- Guides a flat lead out of a small servo's case and keeps it from chafing or being pulled on its solder joints.
- Lead: five wires side by side, each 0.8 mm, together 4.0 × 0.8 mm.
- Measured from the lead's centre line: the notch in the 1.5 mm end wall is 4.8 mm wide and runs 1.3 mm up and 1.3 mm down. It is open below until a cover closes it.
- Inside the wall there is a pocket 6.2 mm wide and 0.9 mm deep along the lead, reaching 1.9 mm up and, by a recess in the cover, 2.0 mm down.
- Outside, the part may stand 5 mm from the wall.
- The lead is bent and tugged by hand; dry use, some dust.
- 200,000 a year.

The part has to grip both the wall and the wires, so it is elastic: TPE, which is injection moulded like the harder plastics. It slips into the notch from below, and the closing cover traps it.

The neck is 5.0 × 2.8 mm, 0.2 mm over the notch each way, and fills it under slight pressure. A flange on each side of the wall takes a pull in either direction: 7 × 4 mm outside, 6 × 3.6 mm inside. The inner one is 0.8 mm thick to suit the pocket.

The passage is 3.8 × 0.6 mm, 0.2 mm less than the lead, so it holds the wires. A slide in the mould forms it.

Outside, a nose 3.4 mm long tapers from 5.5 × 3.0 to 5.0 × 2.4 mm. It grows softer toward its tip and spreads the bend of the lead. The whole stands 4.5 mm out from the wall.

The model, in build123d:

```python
"""Grommet. Along x from the outer face of the end wall; it grips the flat lead."""

from build123d import *

END_WALL = 1.5
BLEND = 0.25
BASE_Z = 1.8
LEAD_Z, LEAD_D = 3.1, 0.8
LEAD_COLOURS = ["black", "red", "white", "yellow", "yellow"]
WIRES = len(LEAD_COLOURS)
FLANGE_W, FLANGE_H, FLANGE_T, GROMMET_R = 7.0, 4.0, 1.1, 0.6
NOSE_L, NOSE_W, NOSE_H, NOSE_TIP_W, NOSE_TIP_H = 3.4, 5.5, 3.0, 5.0, 2.4
NECK_W, NECK_H = 4.8, 2 * (LEAD_Z - BASE_Z)
INNER_FLANGE_W, INNER_FLANGE_H, INNER_FLANGE_T = 6.0, 3.6, 0.8
NECK_SQUEEZE, LEAD_SQUEEZE = 0.2, 0.2  # the neck is larger than its notch, the passage smaller than the lead


def lead_passage():
    with BuildSketch() as section:
        SlotOverall(WIRES * LEAD_D - LEAD_SQUEEZE, LEAD_D - LEAD_SQUEEZE)
    return section.sketch


with BuildPart() as grommet:
    with BuildSketch(Plane.YZ):
        RectangleRounded(FLANGE_W, FLANGE_H, GROMMET_R)
    extrude(amount=FLANGE_T)
    fillet(grommet.edges().group_by(Axis.X)[-1], BLEND)
    for x, w, h in ((FLANGE_T, NOSE_W, NOSE_H), (FLANGE_T + NOSE_L, NOSE_TIP_W, NOSE_TIP_H)):
        with BuildSketch(Plane.YZ.offset(x)):
            RectangleRounded(w, h, GROMMET_R)
    loft(ruled=True)
    # Neck in the wall's notch, and inner flange
    with BuildSketch(Plane.YZ):
        RectangleRounded(NECK_W + NECK_SQUEEZE, NECK_H + NECK_SQUEEZE, BLEND)
    extrude(amount=-END_WALL)
    with BuildSketch(Plane.YZ.offset(-END_WALL)):
        RectangleRounded(INNER_FLANGE_W, INNER_FLANGE_H, GROMMET_R)
    extrude(amount=-INNER_FLANGE_T)
    extrude(Plane.YZ * lead_passage(), 2 * NOSE_L, both=True, mode=Mode.SUBTRACT)

result = grommet.part
```
